Design the shaft that carries and turns a small boat's rudder blade. Heights are in mm from the blade's top edge, up positive.

- The blade is 350 deep. Its two halves close round the shaft in a channel 12.2 across and 190.5 deep. Three 5 mm cross pins, fore and aft at -30, -100 and -170, key the blade.
- Plain bushes of 12 bore sit at 0.5 to 12.5 and at 118.5 to 130.5.
- A lip seal for a 12 shaft lies between 131 and 138. The shaft is pushed up through it.
- A tiller with a 12 bore sits at 141 to 153, held by a 4 mm fore-and-aft pin at 147. A link swings above the tiller, off to one side.
- Side load: 100 N, at worst at the blade's tip. Torque: 5 N m, 8.2 at peak. Travel ±40°.
- Always wet, fresh or brackish water; three months without care.
- Ten a year.

Bending governs. A load of 100 N at the tip acts 350 mm below the lower bush: 35 N m on a 12 mm shaft is about 210 MPa. At the first pin hole it is about 215 MPa, if the blade gives no help. Annealed 316 would be at its limit, so the bar is cold-drawn to a yield of 500 MPa. Peak torque adds only about 25 MPa of shear.

The diameter is 11.95 mm throughout, which runs freely in the 12 mm bushes. Without steps, the bar only needs facing and chamfering, drilling and reaming in a jig, centreless grinding, which also gives the seal a smooth track, and last some rounding and polishing where the seal's lip passes.

It is 345 mm long: 190 mm lie in the blade, and the top stands 2 mm above the tiller. A chamfer there leads it into the seal. The seal wants 30° to the axis at most, so the chamfer is 1.2 mm deep and 2.1 mm long; at 1.2 mm long it would stand at 45° and could cut the lip. It ends 0.1 mm inside the tiller's bore, which does no harm, as the pin holds the tiller. The pin's hole passes the lip too, and sharp mouths would cut it: their edges are rounded to 0.5 mm. Chamfer and mouths are polished after grinding, before the shaft goes in.

The three blade pins are pressed into holes 0.02 mm under size. They carry the torque, so the adhesive need not.

The model, in CadQuery:

```python
"""Rudder stock. Cold-drawn 316 (+C800, yield 500 MPa): 100 N at the blade's tip bends it to 210 MPa.

Here z is measured up from the boat's deck; the blade's top edge, the brief's datum, lies at BLADE_Z.
"""

import cadquery as cq

DOWEL_PRESS = 0.02  # holes for dowels are reamed so much under size
BLADE_Z = -226
STOCK_D, STOCK_BURIED, STOCK_TOP = 11.95, 190, -71
STOCK_LEAD = (1.2, 2.1)  # depth and length of the chamfer that leads it into the seal, 30 degrees to the axis
TANG_D = 5
TANG_Z = (-30, -100, -170)
TILLER_Z = -85
TILLER_T = 12
TILLER_PIN_D = 4
TILLER_PIN_ROUND = 0.5  # at the mouths of the pin's hole, which pass the seal's lip; polished after grinding

STOCK_FOOT, TILLER_PIN_Z = BLADE_Z - STOCK_BURIED, TILLER_Z + TILLER_T / 2
STOCK_SECTION = [
    (0, STOCK_TOP),
    (STOCK_D / 2 - STOCK_LEAD[0], STOCK_TOP),
    (STOCK_D / 2, STOCK_TOP - STOCK_LEAD[1]),
    (STOCK_D / 2, STOCK_FOOT),
    (0, STOCK_FOOT),
]

tang_holes = (
    cq.Workplane("YZ")
    .pushPoints([(0, BLADE_Z + z) for z in TANG_Z])
    .circle((TANG_D - DOWEL_PRESS) / 2)
    .extrude(STOCK_D, both=True)
)
tiller_pin_hole = (
    cq.Workplane("YZ")
    .center(0, TILLER_PIN_Z)
    .circle(TILLER_PIN_D / 2)
    .extrude(STOCK_D, both=True)
)

stock = (
    cq.Workplane("YZ")  # the turned face's seam lies clear of the holes
    .polyline(STOCK_SECTION)
    .close()
    .revolve(360, (0, 0, 0), (0, 1, 0))
    .faces("<Z")
    .edges()
    .chamfer(0.5)
    .cut(tang_holes)
    .cut(tiller_pin_hole)
    .edges()
    .filter(lambda e: abs(e.Center().x) > TILLER_PIN_D and abs(e.Center().z - TILLER_PIN_Z) < TILLER_PIN_D)
    .fillet(TILLER_PIN_ROUND)
)

result = stock
```
